Two gears of a hobby servo turn, one above the other, on a fixed pin between deck and cover. Heights are from the bottom of the pin's lower seat.

- Lower seat: a brass bush with a 1.5 mm bore, from 0 to 1.5 mm. The pin must stay in it for good.
- Upper seat: an equal bush in the removable cover, from 11.35 mm, closed at 12.85 mm. The cover must slip off by hand.
- The gears have 1.5 mm bores and fill the space between the bushes, less 0.25 mm. They run greased, at up to about 3,100 rpm.
- At stall the gears push the pin sideways with 98 N at 6.45 mm and 46 N at 9.95 mm, both in the same direction.
- Wear would add play at the servo's output.

Held at 1.5 and 11.35 mm, the pin carries 55 N at its lower support. The moment under the larger load is 55 N × 4.95 mm = 272 N mm. At 1.48 mm diameter that is about 860 MPa, which calls for hardened bearing steel; hardness also limits wear under the gears.

The shank is ground 0.02 mm under the bores, so gears and cover slide on it. Only the lowest 1.2 mm differs: it is knurled, and its ridges stand at 1.53 mm to bite into the brass bush. No shoulder or glue is needed, and the gears drop on from above.

The length is 12.65 mm. The tip enters the upper bush by 1.3 mm and stops 0.2 mm short of its closed end, so the cover never bears on the pin. Both ends have 0.2 mm chamfers. The pin is cut from wire, knurled, hardened and ground.

The part in CadQuery (millimetres):

```python
"""Middle pin."""

import cadquery as cq

MIDDLE_BORE = 1.5
PIN_FIT = 0.02
PIN_KNURL_L, PIN_CHAMFER, KNURL_BITE = 1.2, 0.2, 0.03  # only the ridges of a knurl stand over its hole, by the bite
END_PLAY, PIN_PLAY = 0.25, 0.2  # of the gears and of their pins, between deck and cover
WHEEL_GAP = 0.4
FIRST_FACE, SECOND_FACE, THIRD_FACE, OUTPUT_FACE = 1, 1.2, 2.3, 3.9
FIRST_Z = 26.1
SECOND_Z = FIRST_Z + FIRST_FACE + WHEEL_GAP
THIRD_Z = SECOND_Z + SECOND_FACE + WHEEL_GAP
HAT_TOP_Z = THIRD_Z + OUTPUT_FACE
TRAIN_TOP = HAT_TOP_Z + WHEEL_GAP + THIRD_FACE
BUSH_L = 1.5
MIDDLE_PIN_Z = FIRST_Z - BUSH_L
UPPER_BUSH_Z = TRAIN_TOP + END_PLAY
MIDDLE_PIN_L = UPPER_BUSH_Z + BUSH_L - PIN_PLAY - MIDDLE_PIN_Z


def pin_profile(d, length, chamfer_l):
    return [(0, 0), (d / 2 - chamfer_l, 0), (d / 2, chamfer_l), (d / 2, length - chamfer_l), (d / 2 - chamfer_l, length), (0, length)]


def knurled_pin_profile(d):
    """The middle pin at that shank size. Its foot is knurled to bite into the lower bush, and is drawn over the ridges"""
    r = (MIDDLE_BORE + KNURL_BITE) / 2
    return [(0, 0), (r - PIN_CHAMFER, 0), (r, PIN_CHAMFER), (r, PIN_KNURL_L), (d / 2, PIN_KNURL_L), *pin_profile(d, MIDDLE_PIN_L, PIN_CHAMFER)[3:]]


profile = knurled_pin_profile(MIDDLE_BORE - PIN_FIT)

result = cq.Workplane("XZ").polyline(profile).close().revolve(360, (0, 0), (0, 1))
```
